300,000 times a year, a small boat servo needs a free-running intermediate gear on its Ø1.4 mm potentiometer shaft. A 10-tooth pinion (module 0.25, Ø3.18 mm, z −0.2 to 1.1) drives it at 3.9:1, and it drives a 28-tooth wheel (module 0.35, Ø9.6 mm, z 1.1 to 3.1) at 3.5:1, both on one parallel pin 6.02 mm away, with 25° pressure angle and up to 24 mN m at stall or 1,200 rpm without load. It rests at z 0 on a saddle of 1.7 to 2.6 mm radius that spans 240°, another wheel sweeps below at z −0.2, and the output gear at z 3.3 can press down on it with 20 N when an arm is fitted; side walls stand 5.0 mm from the shaft, and the hull is damp.

Besides reducing speed, this gear is a thrust washer: a push on the output must reach the saddle through it.

It has 39 teeth below and 8 above, moulded as one piece in acetal, which slides well, resists damp and needs no separate washer. Its height is 3.2 mm, leaving 0.1 mm under the output gear, so it turns freely until a push shifts the output gear down. Then at most 20 N spreads over 8.1 mm² of saddle, about 2.5 MPa.

The wheel is 0.9 mm thick, ending 0.2 mm below the wheel that it drives. The pinion above is 2.3 mm long and spans that wheel's whole face. Around the 1.43 mm bore its root leaves a wall of 0.43 mm.

The gate's dimple lies 3.4 mm from the axis, outside the saddle. It is 0.3 mm deep, so with the running gap the pip has up to 0.5 mm above the wheel below.

The model, in CadQuery:

```python
"""Second gear."""

from math import acos, cos, hypot, pi, radians, sin, sqrt, tan
import cadquery as cq

COVER_H = 5.5
MIDDLE_H = 10.4
GATE_D = 0.7
MODULES, PRESSURE_ANGLE = [0.2, 0.25, 0.35, 0.4], 25
PINION_TEETH, WHEEL_TEETH = [10, 10, 8, 7], [50, 39, 28, 23]
PINION_R, WHEEL_R = [1.24, 1.59, 1.81, 1.88], [4.9, 4.92, 4.8, 4.9]  # over the tips
PINION_SHIFTS = [0.2, 0.45, 0.2, 0.3]  # each wheel takes the shift that closes its mesh at the tight centres
TIGHT_CENTRES = [5.75, 6, 6, 6]
FACES = [0.7, 0.9, 2, 4.4]  # face widths of the four wheels
THINNING = 0.03  # of each tooth, in modules
ROOT_CLEARANCES, ROOT_FULLNESS = [0.05, 0.03, 0.05, 0.05], 0.9  # under the mate's tip, and the weight of the elliptic fillet there
RUN_PLAY = 0.03
WHEEL_GAP = 0.2
BORE_LEAD_IN = 0.1
GEAR_GATE_R, GEAR_DIMPLE_DEPTHS = [2.4, 3.4, 2.2, 3.4], [0.3, 0.3, 0.3, 0.1]  # each wheel's gate lies in a dimple of its underside
SEAM_Z = COVER_H + MIDDLE_H
GEAR_Z = [SEAM_Z + sum(FACES[:k]) + (k + 1) * WHEEL_GAP for k in range(4)]  # undersides of the wheels
COLLAR_PLAY = 0.1
POT_SHAFT_D = 1.4


def polar(radius, angle):
    return cq.Vector(radius * cos(angle), radius * sin(angle))


def involute(angle):
    return tan(angle) - angle


def gear_plan(stage, is_wheel, first_tooth):
    """Involute teeth; below the mate's last contact each root is one elliptic fillet. One tooth stands at the angle first_tooth."""
    module, alpha, centres = MODULES[stage], radians(PRESSURE_ANGLE), TIGHT_CENTRES[stage]
    all_teeth = PINION_TEETH[stage] + WHEEL_TEETH[stage]
    working = acos(module * all_teeth / 2 * cos(alpha) / centres)
    teeth, tip, mate_tip, shift = PINION_TEETH[stage], PINION_R[stage], WHEEL_R[stage], PINION_SHIFTS[stage]
    if is_wheel:
        teeth, tip, mate_tip = WHEEL_TEETH[stage], mate_tip, tip
        shift = (involute(working) - involute(alpha)) * all_teeth / (2 * tan(alpha)) - shift
    base = module * teeth / 2 * cos(alpha)
    mate_base = centres * cos(working) - base
    foot = hypot(base, max(centres * sin(working) - sqrt(mate_tip ** 2 - mate_base ** 2), 0))
    root = centres - mate_tip - ROOT_CLEARANCES[stage]
    radii = [foot + (tip - foot) * (k / 5) ** 1.5 for k in range(6)]

    def half(radius):
        return (pi / 2 + 2 * shift * tan(alpha) - THINNING) / teeth + involute(alpha) - involute(acos(base / radius))

    # The fillet's corner lies where the flank's tangent meets the root's
    gap = pi / teeth
    start, flank, outward = polar(foot, half(foot)), polar(1, half(foot) - acos(base / foot)), polar(1, gap)
    corner = start + flank * ((root - start.dot(outward)) / flank.dot(outward))
    bottom = outward * root

    def fillet_point(t):
        a, b, c = (1 - t) ** 2, 2 * ROOT_FULLNESS * t * (1 - t), t ** 2
        return (start * a + corner * b + bottom * c) * (1 / (a + b + c))

    fillet = [fillet_point(k / 6) for k in range(7)]
    far_fillet = [outward * (2 * p.dot(outward)) - p for p in reversed(fillet[:-1])]
    tooth = [
        cq.Edge.makeSpline([polar(r, -half(r)) for r in radii]),
        cq.Edge.makeThreePointArc(polar(tip, -half(tip)), polar(tip, 0), polar(tip, half(tip))),
        cq.Edge.makeSpline([polar(r, half(r)) for r in reversed(radii)]),
        cq.Edge.makeSpline(fillet + far_fillet),
    ]
    outline = cq.Wire.assembleEdges([
        edge.rotate(cq.Vector(0, 0, 0), cq.Vector(0, 0, 1), first_tooth + 360 * k / teeth)
        for k in range(teeth) for edge in tooth
    ])
    return cq.Workplane("XY").newObject([outline]).toPending()


def pinion_plan(stage, toward):
    """The pinion of a stage, with a tooth toward its wheel."""
    return gear_plan(stage, False, toward)


def wheel_plan(stage, toward):
    """The wheel of a stage, with a gap toward its pinion."""
    return gear_plan(stage, True, toward + 180 / WHEEL_TEETH[stage])


def mouth(diameter, size):
    """The cone that cuts a 45 degree lead-in at a bore which opens downward."""
    return cq.Workplane(obj=cq.Solid.makeCone(diameter / 2 + size, diameter / 2, size))


def gate_dimple(stage):
    """It keeps the gate's pip clear of what lies under the wheel."""
    return (
        cq.Workplane("XY")
        .center(GEAR_GATE_R[stage], 0)
        .circle(GATE_D / 2 + 2 * BORE_LEAD_IN)
        .extrude(GEAR_DIMPLE_DEPTHS[stage])
    )


stage = 1
wheel_toward = 180
pinion_toward = 180
height = GEAR_Z[3] - COLLAR_PLAY - GEAR_Z[1]
shaft_d = POT_SHAFT_D

bore = shaft_d + RUN_PLAY
result = (
    wheel_plan(stage, wheel_toward).extrude(FACES[stage])
    .union(pinion_plan(stage + 1, pinion_toward).extrude(height))
    .cut(cq.Workplane("XY").circle(bore / 2).extrude(height))
    .cut(mouth(bore, BORE_LEAD_IN))
    .cut(gate_dimple(stage))
)
```
